- Top half of a small quadcopter's body. Datum: centre line, midway between front and rear hinges; ground is z = 0.
- It closes at z = 24 on a lower half 136 mm long, 44 wide at the waist and 64 at the shoulders.
- 1.7 mm screws come up at (-51.5, ±18.1), (-14, ±18.3), (24.8, ±22.2), (60, ±20.3) and at the hinges (±56, ±43.5). Each has a socket 3.8 across with its floor at z = 23.
- The arms turn on the hinges: bore 3.85, top at z = 28.5, swing 130°.
- A power switch stands at (4, 0), top z = 33.3, stroke 0.25 mm, 2.5 N. A finger must work it from outside.
- Foam over a pressure sensor at (-2.5, -10.8) ends at z = 31.3 and needs backing.
- Three kinds of part look out through the rim, above the seam: a tail lens 20.8 wide with its top at z = 30.4, a nose fascia 29.8 wide with its top at z = 31.1, and on each side a 5 mm infrared emitter with its axis at x = -5.5, z = 26.6.
- The arms click into place on four flat detent springs in the lower half. Their tops lie at z = 19.4 and must be held down at (±43.7, ±24.6).
- Folded propellers pass over the middle at z = 42.
- Warm electronics inside; dry use; cheap; 150,000 a year.

One ABS moulding with 1 mm walls can do all of this, including the button. The mould opens straight up: one half forms the skin and vents, the other the bosses and ribs. Where the halves shut on each other in the hinge openings, the faces lean 3°.

The button is an 8 mm disc on a tongue 3.2 mm wide, rooted 8.5 mm from its centre and freed by a 0.8 mm slit. Moving it 0.4 mm takes about 3 x 2,300 x 0.27 / 8.5³ x 0.4 = 1.2 N, so with the switch a finger feels under 4 N. A pin beneath it ends 0.15 mm above the switch.

At each hinge a 3.6 mm post runs down through the arm's bore to z = 23, with a 1.25 mm cored hole for the screw. A collar round it stops at z = 28.6, which leaves the arm 0.1 mm of play. A hollow post backs the foam at z = 31.3. Louvres with 0.7 mm slots let warm air out, and their bars are about a wall thick so that they fill.

The model, in build123d:

```python
"""Upper shell."""

import math
from functools import cache
from build123d import *

WALL = 1.0
DRAFT = 1.0
SHUT_OFF = 3.0  # draft of a window's edge, where a mould's halves shut on each other
ROUND = WALL / 2  # of the inside corners
PLAY = 0.15
END_PLAY = 0.1
SEAM = 24  # where the halves of the body, the stubs and the arms meet
PIVOT_X, PIVOT_Y = 56, 43.5
ARM_ANGLE = 57
FOLD = 130  # until the arm's outer end lies by the flank
CORNERS = {"front left": (1, 1), "front right": (1, -1), "rear left": (-1, 1), "rear right": (-1, -1)}
PLAN = [(-61.7, 17.3), (-56.5, 21.6), (17.3, 22.2), (29, 31.8), (65.2, 26.2), (70.8, 17)]
TAIL_BOW, SHOULDER_BOW, NOSE_BOW = 2.4, 1.9, 1.2
UPPER_LEAN = [(35, (4.3, 1.4, 0.3, 0.3, 0.3, 0.8, 1.0)), (43, (7.6, 3.5, 0.5, 5.5, 6.5, 6, 5))]
LOWER_LEAN = [(15.6, (2.4, 0.8, 0.25, 0.25, 0.25, 0.25, 0.25)), (12, (4.4, 3.2, 3, 3.2, 3.6, 3.2, 3.2))]
DECK = [(-68, 35.9, 17.2, 1.1), (-53, 37.9, 17.4, 1.1), (-38, 39.5, 17.7, 1.2), (-15, 41.1, 18, 1.2), (8, 41.8, 18.2, 1.2), (28, 41.4, 18, 1.2), (45, 40.2, 17, 1.1), (57, 38.6, 15.6, 0.9), (66, 36.5, 14.5, 0.7), (74, 33.6, 13.5, 0.6)]
WINGS = [(16, 39.2), (30, 39.2), (45, 38.5), (57, 37.4), (66, 35.5), (75, 32.3)]
DECK_BEVEL, WING_FALL = 0.85, 3.6
DECK_BLENDS = (2, 2, 2, 2, 2.5, 4, 5, 6, 6, 6)  # radius of the deck's edge at each row
BODY_SCREWS = [(-51.5, 18.1), (-14, 18.3), (24.8, 22.2), (60, 20.3)]
BUTTON_X, BUTTON_R, BUTTON_TOP, TONGUE_ROOT, TONGUE_W = 4, 4, 41.75, -4.5, 3.2
SLIT = 0.8  # round the button, wide enough for the mould's steel
PANEL_HALF, TAIL_LOUVRE_X, NOSE_LOUVRE_X = 13.3, (-43.4, -38.9), (56.7, 58.9)
LOUVRES, LOUVRE_PITCH, LOUVRE_SLOT = 15, 1.75, 0.7  # bars a wall thick, so that they fill
GILLS, GILL_Y, GILL_ANGLE = (-31.5, -25.5, -19.5), 19.15, 72
SIDE_EYE = (-5.5, 19.7, 26.6)
EMITTER_D = 5
TAIL_LENS = dict(half=10.5, top=30.5, back=-57.6, lamp_z=27.2, ear=2.4)
FASCIA = dict(half=15, top=31.2, back=68.9, eye_z=27.6, ear=1.8)
BIG = dict(clear=1.9, pilot=1.25, head=3.6, boss=3.6)
SPIGOT_Z = SEAM - 1
STUB_R, STUB_ROOT_HALF, STUB_L, STUB_H, STUB_BEVEL = 8, 9.2, 36, 7.7, 1.7
BEAM_H = 4.5
BEAM_HALF = 7.3
BEAM_TAPER = 0.028
BEAM_KNEE, BEAM_LEAN = 2.2, 0.06  # where the bevel starts, and how far the flank has leant in there
HUB_R, SHOULDER_U = 6.2, -1
UPPER_POST = 3.6
LEAF = dict(flank=55, t=1.3, tip_t=1.0, half=4.5, guide=-10.9, rib=-13, tail=-25, peg_u=-22.5, peg_v=2.6, nose_r=4.7, preload=0.3)
LEAF_TOP = SEAM - BEAM_H - 0.1
FOLD_RIB_U, LINTEL_V, FLANK_RIB_X = -16.2, 5.6, -28.6
BOARD_Z = 27.5
BOARD_T = 0.8
BOARD_TOP = BOARD_Z + BOARD_T
BAROMETER = (-2.5, -10.8)
SWITCH_H = 5
BUTTON_GAP = 0.15
FOAM = (6, 6, 3)
FOAM_TOP = BOARD_TOP + FOAM[2]


def lean(height, angle=DRAFT):
    return abs(height) * math.tan(math.radians(angle))


def peg(x, y, root, tip, d, draft=0.6, lead=0.0, mouth=0.0):
    """A round post or core pin, d across at its tip and drafted toward its root; lead chamfers a post's tip, mouth a hole's entry."""
    r, wide, way = d / 2, d / 2 + lean(tip - root, draft), math.copysign(1, tip - root)
    start = [(wide + mouth, root), (wide, root + way * mouth)] if mouth else [(wide, root)]
    end = [(r, tip - way * lead), (r - lead, tip)] if lead else [(r, tip)]
    with BuildPart() as part:
        with BuildSketch(Plane.XZ):
            Polygon((0, root), *start, *end, (0, tip), align=None)
        revolve(axis=Axis.Z)
    return part.part.moved(Pos(x, y, 0))


def pilot(x, y, entry, floor, screw):
    """The cored hole that a thread-forming screw goes into."""
    return peg(x, y, entry, floor, screw["pilot"], mouth=0.2)


def block(x0, x1, y0, y1, root, tip, angle=DRAFT):
    """A rib or pocket with these sides at its tip, drafted toward its root."""
    with BuildPart() as part:
        with Locations(((x0 + x1) / 2, (y0 + y1) / 2, (root + tip) / 2)):
            Box(abs(x1 - x0), abs(y1 - y0), abs(tip - root))
        if angle:
            draft(part.faces().filter_by(Axis.Z, reverse=True), Plane.XY.offset(tip), math.copysign(angle, tip - root))
    return part.part


def web(x, y, angle, length, thickness, root, tip):
    """A rib that runs from a boss toward a wall."""
    return Pos(x, y) * Rot(0, 0, angle) * block(0, length, -thickness / 2, thickness / 2, root, tip, 0.6)


def slot(x, y, angle, length, width, root, tip, draft=0.0):
    with BuildPart() as part:
        with BuildSketch(Plane.XY.offset(tip)):
            with Locations((x, y)):
                SlotOverall(length, width, rotation=angle)
        extrude(amount=root - tip, taper=-draft)
    return part.part


def side_cut(points, half):
    """An outline in x and z, run across the product."""
    with BuildPart() as part:
        with BuildSketch(Plane.XZ):
            with BuildLine():
                Polyline(points, close=True)
            make_face()
        extrude(amount=half, both=True)
    return part.part


def stacked(*levels, ruled=True):
    """A loft through (z, sketch) levels."""
    with BuildPart() as part:
        loft([Pos(0, 0, z) * sketch for z, sketch in levels], ruled=ruled)
    return part.part


def both_sides(shapes):
    return [*shapes, *(shape.mirror(Plane.XZ) for shape in shapes)]


def roots(part, low=-math.inf, high=math.inf):
    """The edges between two heights along which the last feature meets what was there."""
    return part.edges(Select.NEW).filter_by(lambda edge: low < (edge @ 0.5).Z < high)


def upright(edge):
    return abs((edge @ 1 - edge @ 0).Z) > max(4, 0.95 * edge.length)


def heading(corner):
    sx, sy = CORNERS[corner]
    return sy * (ARM_ANGLE if sx > 0 else 180 - ARM_ANGLE)


def hand(corner):
    """+1 where the arm folds anticlockwise and the propeller turns clockwise, seen from above."""
    return math.prod(CORNERS[corner])


def at_pivot(corner):
    sx, sy = CORNERS[corner]
    return Location((sx * PIVOT_X, sy * PIVOT_Y, 0), (0, 0, heading(corner)))


def on_stubs(*shapes):
    """Features drawn for an arm that folds toward +y, put on all four stubs."""
    return [at_pivot(c) * (shape if hand(c) > 0 else shape.mirror(Plane.XZ)) for c in CORNERS for shape in shapes]


def plan(insets):
    """The body's outline with each of its sides moved in."""
    ring = [Vector(PLAN[0][0], -PLAN[0][1]), *map(Vector, PLAN), Vector(PLAN[-1][0], -PLAN[-1][1])]
    inward = [Vector((b - a).Y, -(b - a).X).normalized() for a, b in zip(ring, ring[1:])]
    p = []
    for corner, m, n, i, j in zip(ring[1:], inward, inward[1:], insets, insets[1:]):
        p.append(corner + Vector(i * n.Y - j * m.Y, j * m.X - i * n.X) / m.cross(n).Z)
    q = [Vector(v.X, -v.Y) for v in p]
    with BuildSketch() as sketch:
        with BuildLine():
            SagittaArc(q[0], p[0], TAIL_BOW)
            Polyline(p[:4])
            SagittaArc(p[3], p[4], SHOULDER_BOW)
            Line(p[4], p[5])
            SagittaArc(p[5], q[5], NOSE_BOW)
            Line(q[5], q[4])
            SagittaArc(q[4], q[3], SHOULDER_BOW)
            Polyline(q[3::-1])
        make_face()
    return sketch.sketch


@cache
def flanks(way, wall=0.0):
    """The body's leaning sides above (way 1) or below (-1) the seam; with wall, the room inside them."""
    (knee, first), (end, last) = UPPER_LEAN if way > 0 else LOWER_LEAN
    rise, rest = abs(knee - SEAM), abs(end - knee)
    thick = [wall * math.hypot(1, i / rise) for i in first]
    return stacked((SEAM - way * wall, plan([t - wall * i / rise for t, i in zip(thick, first)])),
                   (knee - way * 0.4 * wall, plan([i + t - 0.4 * wall * i / rise for t, i in zip(thick, first)])),
                   (end, plan([j + wall * math.hypot(1, (j - i) / rest) for i, j in zip(first, last)])))


def crowned(rows, wall, blends=()):
    """A loft along x through sections with a crowned top and bevelled edges."""
    with BuildPart() as part:
        for k, (x, crown, half, fall) in enumerate(rows):
            before, after = rows[max(k - 1, 0)], rows[min(k + 1, len(rows) - 1)]
            top = crown - wall * math.hypot(1, (after[1] - before[1]) / (after[0] - before[0]))
            y, z = half - 0.4 * wall, top - fall
            with BuildSketch(Plane.YZ.offset(x)) as section:
                with BuildLine():
                    ThreePointArc((-y, z), (0, top), (y, z))
                    Polyline((y, z), (y + 8, z - 8 * DECK_BEVEL), (y + 8, 18), (-y - 8, 18), (-y - 8, z - 8 * DECK_BEVEL), (-y, z))
                make_face()
                if blends:
                    fillet(section.vertices().sort_by(Axis.Y)[-2:], blends[k] - wall)
        loft()
    return part.part


def stub_outline(inset):
    with BuildSketch() as sketch:
        with BuildLine():
            r, w = STUB_R - inset, STUB_ROOT_HALF - inset
            ThreePointArc((0, -r), (r, 0), (0, r))
            Polyline((0, r), (-STUB_L, w), (-STUB_L, -w), (0, -r))
        make_face()
    return sketch.sketch


def scoop():
    """The flat hollow on top of a stub."""
    with BuildPart() as part:
        with BuildSketch(Plane.XY.offset(SEAM + STUB_H)) as outline:
            Polygon((0.7, 5.9), (-20.1, 6.3), (-14.5, -6.2), (0.7, -5.9), align=None)
            fillet(outline.vertices().sort_by(Axis.X)[:2], 3.2)
        extrude(amount=2.5)
        floor = part.faces().sort_by(Axis.Z)[0]
        chamfer(floor.edges(), 0.75, 1.6, reference=floor)
    return part.part


@cache
def stubs(way, wall=0.0):
    """The halves of the four fixed arm stubs, or the rooms in them; the upper ones rise toward the body round a flat scoop."""
    knee, top = BEAM_H + 0.4, STUB_H + (2 if way > 0 and not wall else -wall)
    bevel = STUB_BEVEL * (top - knee + 0.4 * wall) / (STUB_H - knee)
    with BuildPart() as one:
        add(stacked((SEAM - way * wall, stub_outline(wall)), (SEAM + way * (knee - 0.3 * wall), stub_outline(wall + 0.13)), (SEAM + way * top, stub_outline(wall + bevel))))
        if wall == WALL:
            fillet(one.edges().group_by(Axis.Z)[-1 if way > 0 else 0].sort_by(Axis.X)[1:], ROUND)
        if way > 0 and not wall:
            flat = SEAM + STUB_H
            add(side_cut([(10, flat), (-2, flat), (-24, flat + 1.4), (-40, flat + 1.4), (-40, 40), (10, 40)], 12), mode=Mode.SUBTRACT)
            add(scoop(), mode=Mode.SUBTRACT)
    with BuildPart() as part:
        add(on_stubs(one.part))
        add(block(-70, 70, -19, 19, 0, 50, 0), mode=Mode.SUBTRACT)
    return part.part


@cache
def upper_hull(wall=0.0):
    with BuildPart() as deck:
        add(crowned(DECK, wall, DECK_BLENDS))
        add(flanks(1, wall), mode=Mode.INTERSECT)
        if wall == WALL:
            fillet(roots(deck), ROUND)
    with BuildPart() as part:
        add(crowned([(x, z, 36, WING_FALL) for x, z in WINGS], wall))
        add(flanks(1, wall), mode=Mode.INTERSECT)
        if wall == WALL:
            eaves = part.edges().filter_by(lambda edge: (edge @ 0.5).Z > SEAM + STUB_H and abs((edge @ 1 - edge @ 0).Z) < 2)
            fillet(eaves.filter_by(lambda edge: PLAN[2][0] < (edge @ 0.5).X < PLAN[4][0] - 2), 2 * ROUND)
        add(deck.part)
        add(stubs(1, wall))
        if not wall:
            fillet(roots(part, SEAM + 1, SEAM + STUB_H + 1.2), ROUND)
    return part.part


def beam_half(s):
    """Half the beam's width at s from the pivot."""
    return BEAM_HALF - BEAM_TAPER * s


@cache
def hinge_mouths(way):
    """The room that each arm sweeps in its stub: one end stops it open, the other folded."""
    stop, knee = SHOULDER_U - 0.02, 0.02 + lean(BEAM_KNEE, SHUT_OFF) - BEAM_LEAN
    with BuildPart() as part:
        with BuildSketch(Plane.XY.offset(SEAM)):
            flank = [Vector(s, beam_half(s) + knee).rotate(Axis.Z, FOLD) for s in (22, 7)]
            Polygon((stop, -11), (11, -11), (11, 14), *flank, (stop, -5), align=None)
        extrude(amount=way * (BEAM_H + PLAY), taper=SHUT_OFF)
    return on_stubs(part.part)


def stop_blocks(way):
    """The block that stops the open arm."""
    return on_stubs(block(-3.2, SHOULDER_U + 0.5, -STUB_R + 0.4, -HUB_R - 0.35, SEAM + way * 6.6, SEAM - way * 0.5))


def fold_ribs(way):
    """The rib behind the wall that stops the folded arm; the upper one joins a pillar and lintel at the end of the hinge mouth."""
    root, tip = SEAM + way * 15, SEAM - way * 2
    with BuildPart() as part:
        add(block(FOLD_RIB_U - 0.6, FOLD_RIB_U + 0.6, 0 if way > 0 else LEAF["half"] + 0.5, STUB_ROOT_HALF, root, tip, 0.6))
        if way > 0:
            add(block(FOLD_RIB_U - 2, -7, LINTEL_V, STUB_ROOT_HALF + 1, root, tip, 0.6))
            fillet(roots(part).filter_by(upright).sort_by(Axis.Y)[:2], 1.5 * ROUND)
    return on_stubs(part.part)


def tail_panel(grow=0.0):
    """The sunken panel on the tail, which ends in a louvred ramp."""
    with BuildPart() as part:
        add(side_cut([(-66, 35.2 - grow), (-44.5 + 0.3 * grow, 36.7 - grow), (-37 + grow, 39.3 - 0.9 * grow), (-37 + grow, 44), (-66, 44)], 20))
        with BuildSketch(Plane.XY.offset(30)) as outline:
            with BuildLine():
                half, front = PANEL_HALF + grow - 0.1, -39.6 + grow
                SagittaArc((front, half), (front, -half), 1.4)
                Polyline((front, -half), (-66, -half), (-66, half), (front, half))
            make_face()
            fillet(outline.vertices().group_by(Axis.X)[-1], 2 + grow)
        extrude(amount=13, taper=-1.5, mode=Mode.INTERSECT)
    return part.part


def nose_panel(grow=0.0):
    with BuildPart() as part:
        add(side_cut([(55.5 - grow, 39.1 - 0.6 * grow), (59.5 - 0.3 * grow, 36.6 - grow), (66 + grow, 35.3 - 1.2 * grow), (66 + grow, 44), (55.5 - grow, 44)], 20))
        add(block(56 - grow, 65.4 + 0.9 * grow, -PANEL_HALF + 0.3 - grow, PANEL_HALF - 0.3 + grow, 43, 30, 1.5), mode=Mode.INTERSECT)
    return part.part


def keyhole(gap=0.0):
    with BuildSketch() as sketch:
        with Locations((BUTTON_X, 0)):
            Circle(BUTTON_R + gap)
        with Locations((TONGUE_ROOT, 0)):
            Rectangle(BUTTON_X - TONGUE_ROOT, TONGUE_W + 2 * gap, align=(Align.MIN, Align.CENTER))
    return sketch.sketch


@cache
def upper_openings():
    """Panels, louvres, gills, and the slit and sign of the power button, which is a tongue of the deck."""
    rows = [(k - (LOUVRES - 1) / 2) * LOUVRE_PITCH for k in range(LOUVRES)]
    tail = [block(TAIL_LOUVRE_X[0], TAIL_LOUVRE_X[1] - 1.9 * (y / 12) ** 2, y - LOUVRE_SLOT / 2, y + LOUVRE_SLOT / 2, 42, 35, 0.6) for y in rows]
    nose = [block(*NOSE_LOUVRE_X, y - LOUVRE_SLOT / 2, y + LOUVRE_SLOT / 2, 41, 35, 0.6) for y in rows]
    gills = both_sides([slot(x, GILL_Y, GILL_ANGLE, 3.1, 1.2, 42, 36.6 + x / 20, DRAFT) for x in GILLS])
    with BuildPart() as slit:
        with BuildSketch(Plane.XY.offset(39.5)):
            add(keyhole(SLIT))
            add(keyhole(), mode=Mode.SUBTRACT)
        extrude(amount=3)
        with BuildSketch(Plane.XY.offset(BUTTON_TOP - 0.25)):
            with Locations((BUTTON_X, 0)):
                Circle(2.7)
                Circle(2.1, mode=Mode.SUBTRACT)
                Rectangle(3, 2.2, align=(Align.MIN, Align.CENTER), mode=Mode.SUBTRACT)
                Rectangle(3, 0.6, align=(Align.MIN, Align.CENTER))
        extrude(amount=1)
    return [tail_panel(), nose_panel(), *tail, *nose, *gills, *slit.part.solids()]


@cache
def upper_notches():
    """Notches in the upper shell's rim for the tail lens, the nose fascia and the side emitters."""
    (x, y, z), r = SIDE_EYE, EMITTER_D / 2 + PLAY
    mouth = r + lean(z - SEAM + 1, SHUT_OFF)
    with BuildPart() as eye:
        with BuildSketch(Plane.XZ.offset(-y - 0.5)):
            with BuildLine():
                ThreePointArc((x - r, z), (x, z + r), (x + r, z))
                Polyline((x + r, z), (x + mouth, SEAM - 1), (x - mouth, SEAM - 1), (x - r, z))
            make_face()
        extrude(amount=-3)
    lens, fascia = TAIL_LENS, FASCIA
    return [block(-66, -59, -lens["half"], lens["half"], SEAM - 1, lens["top"]), block(68, 74, -fascia["half"], fascia["half"], SEAM - 1, fascia["top"]), *both_sides([eye.part])]


@cache
def under_deck():
    """The room in the upper shell, without its ribs and bosses."""
    with BuildPart() as room:
        add(upper_hull(WALL))
        add([tail_panel(WALL), nose_panel(WALL)], mode=Mode.SUBTRACT)
    return room.part


@cache
def make_upper_shell():
    ceiling, collar = SEAM + STUB_H - WALL, SEAM + BEAM_H + END_PLAY
    bosses = [peg(x, y, 42, SPIGOT_Z - 1, BIG["boss"] + 0.15) for x, y in BODY_SCREWS]
    with BuildPart() as room:
        add(under_deck())
        add(fold_ribs(1), mode=Mode.SUBTRACT)
        fillet(roots(room, SEAM, ceiling + 0.1), ROUND)
        add(stop_blocks(1), mode=Mode.SUBTRACT)
        add(both_sides([bosses[0], bosses[1] + web(*BODY_SCREWS[1], 90, 4, 1.6, 42, SEAM - 2)]), mode=Mode.SUBTRACT)
        fillet(roots(room).filter_by(upright), ROUND)
        add(both_sides(bosses[2:]), mode=Mode.SUBTRACT)
        fillet(roots(room, low=SEAM), ROUND)
        add(both_sides([web(FLANK_RIB_X, 15.5, 90, 7, 1.1, 42, SEAM - 2)]), mode=Mode.SUBTRACT)  # braces the flank at the rear stubs
        fillet(roots(room, low=SEAM), ROUND)
        add([peg(*BAROMETER, 43, FOAM_TOP, 5) - peg(*BAROMETER, FOAM_TOP - 1, 44, 3), *on_stubs(peg(LEAF["peg_u"], 0, 42, SEAM - 2, 2.5))], mode=Mode.SUBTRACT)  # for the barometer's foam and the detent springs
        fillet(roots(room, low=SEAM), ROUND)
        add([peg(BUTTON_X, 0, 43, BUTTON_TOP - 1.25, 6), peg(BUTTON_X, 0, 43, BOARD_TOP + SWITCH_H + BUTTON_GAP, 1.8)], mode=Mode.SUBTRACT)  # the button's pad, and its pin over the switch
    with BuildPart() as part:
        add(upper_hull())
        add(room.part, mode=Mode.SUBTRACT)
        add([*hinge_mouths(1), *upper_notches()], mode=Mode.SUBTRACT)
        add(upper_openings(), mode=Mode.SUBTRACT)
        # Pivot posts with their thrust collars, spigots, and the pins that hold the detent springs down
        root = ceiling + WALL / 2
        add(on_stubs(peg(0, 0, root, SPIGOT_Z, UPPER_POST, lead=0.3), peg(0, 0, root, collar, 9.4) - peg(0, 0, collar, root, 7.3)))
        fillet(roots(part), ROUND)
        add(both_sides([peg(x, y, SEAM, SPIGOT_Z, BIG["boss"], lead=0.3) for x, y in BODY_SCREWS]))
        add(on_stubs(peg(LEAF["peg_u"], 0, SEAM, LEAF_TOP, 2.3)))
        add([*both_sides([pilot(x, y, SPIGOT_Z, SPIGOT_Z + 6, BIG) for x, y in BODY_SCREWS]), *on_stubs(pilot(0, 0, SPIGOT_Z, SPIGOT_Z + 6, BIG))], mode=Mode.SUBTRACT)
    return part.part


result = make_upper_shell()
```
